- Corner column of a robot's cabinet, between its floor and its worktop.
- Datum: the floor's top. The worktop's underside is 458 mm higher.
- Steel rails meet its two inner faces at top or bottom.
- Panels lie on its two outer faces. Each is held by M5 screws on the face's centre line, 15, 229 and 443 mm up. The threaded inserts are 7 mm in diameter and reach 11 mm in from the face.
- Load: a robot arm stands on the worktop near two of the columns. Its 120 N m of tilt over 422 mm, and its weight, put about 400 N on one.
- Panels come off for service, so the threads must last.
- Indoors.
- 400 a year; one piece for all four corners.

Two panels meet at each corner, and their screws sit at the same heights. That decides the section. In a 30 mm square tube the two inserts, each 11 mm deep, pass each other with 0.5 mm to spare. In a 25 mm tube they would collide.

The wall is 2 mm, enough to grip a rivet nut and to weld. The load hardly matters: 400 N on about 190 mm², at a pair of holes, is 2 MPa. Mild steel is cheap and welds to the rails.

The tube is sawn to 458 mm, so it runs the full height and the rails butt against it. Six 7 mm holes go in, three on each of two neighbouring faces. Turned about its length, the same piece fits every corner. The holes lie symmetrically about mid-length, so either end can be up.

The part in CadQuery (millimetres):

```python
"""Upright. z = 0 is at mid-length, 229 above the cabinet floor's top; the panels lie on the +x and +y faces."""

import cadquery as cq

BASE_H = 352
SHELL_WALL = 3
POST_TOP = BASE_H - SHELL_WALL
BUSH_H = 4
TOP_Z = 825
WORKTOP = 6
FLOOR_Z = POST_TOP + BUSH_H
FLOOR = 8
TUBE = 30
TUBE_WALL = 2
RIVET_NUT = 7
FRAME_Z = FLOOR_Z + FLOOR
FRAME_TOP = TOP_Z - WORKTOP
FRAME_H = FRAME_TOP - FRAME_Z
PANEL_ROWS = (TUBE / 2, FRAME_H / 2, FRAME_H - TUBE / 2)


def box_tube(size, wall, length):
    """Square tube along z."""
    bore = size - 2 * wall
    inside = cq.Workplane().box(bore, bore, length).edges("|Z").fillet(wall / 2)
    return cq.Workplane().box(size, size, length).edges("|Z").fillet(1.5 * wall).cut(inside)


RIVET_NUTS = [(0, z - FRAME_H / 2) for z in PANEL_ROWS]  # for the screws of the panels

x_holes = (
    cq.Workplane("YZ", origin=(TUBE / 2, 0, 0))
    .pushPoints(RIVET_NUTS)
    .circle(RIVET_NUT / 2)
    .extrude(-TUBE_WALL)
)
y_holes = (
    cq.Workplane("XZ", origin=(0, TUBE / 2, 0))
    .pushPoints(RIVET_NUTS)
    .circle(RIVET_NUT / 2)
    .extrude(TUBE_WALL)
)

result = box_tube(TUBE, TUBE_WALL, FRAME_H).cut(x_holes).cut(y_holes)
```
